A blue cap finishes each wheel of a toy robot and covers the axle's end and its retaining clip.

Datum: the cap's seat in the rim, on the wheel axis; z outward, mm.

- The seat is a ledge at z 0. Round it the rim forms a recess 17.1 to 17.2 across and 1 deep, whose edge is the rim's outer face.
- Inside the ledge the ABS rim is bored 14.6 across, slightly tapered, down to a web at z −5.
- The axle, 2 across, ends at z 0.55. The clip, 4 across, lies below z 0.
- The cap may stand 3 above the rim's outer face.
- A child must not be able to pick it off, since it is a small part.
- Two per robot, 600,000 a year.

Because a loose cap could be swallowed, its shape should give fingers nothing to hold. The flange is 16.8 mm across and lies in the recess with its edge level with the rim's face. From there a low dome rises only 1.1 mm.

Blue ABS suits it: moulded in colour, and easy to cement to an ABS rim.

Behind the flange a round spigot, 14.5 mm across and 2.2 long, enters the bore with about 0.05 mm of play a side. It centres the cap and gives the cement a long cylindrical joint, which is loaded in shear when someone pries at the edge. A flat disc glued to the ledge alone would peel.

The spigot is a ring 1.1 mm thick, and the dome is 1.3 mm at its middle, so the walls cool evenly. The dome's underside stands at z 0.8 there, 0.25 mm clear of the axle's end. The gate sits on the flange's rim, inside the recess.

The model, in build123d:

```python
"""Hub cap. z = 0 on its seat in the rim."""

from build123d import *

RIM_BORE_R = 7.3
CAP_R, CAP_RISE, CAP_SEAT = 8.4, 1.1, 1.0

top, spigot = CAP_SEAT + CAP_RISE, RIM_BORE_R - 0.05
with BuildPart() as cap:
    with BuildSketch(Plane.XZ):
        with BuildLine():
            dome = TangentArc((0, top), (CAP_R - 0.9, CAP_SEAT + 0.2), tangent=(1, 0))
            Polyline(dome @ 1, (CAP_R - 0.3, CAP_SEAT + 0.3), (CAP_R, CAP_SEAT), (CAP_R, 0), (spigot, 0), (spigot - 0.03, -1.9), (spigot - 0.3, -2.2),
                     (spigot - 1.1, -2.2), (spigot - 1.15, 0.1))
            under = TangentArc((0, top - 1.3), (spigot - 1.15, 0.1), tangent=(1, 0))
            Line(under @ 0, dome @ 0)
        make_face()
    revolve(axis=Axis.Z)

result = cap.part
```
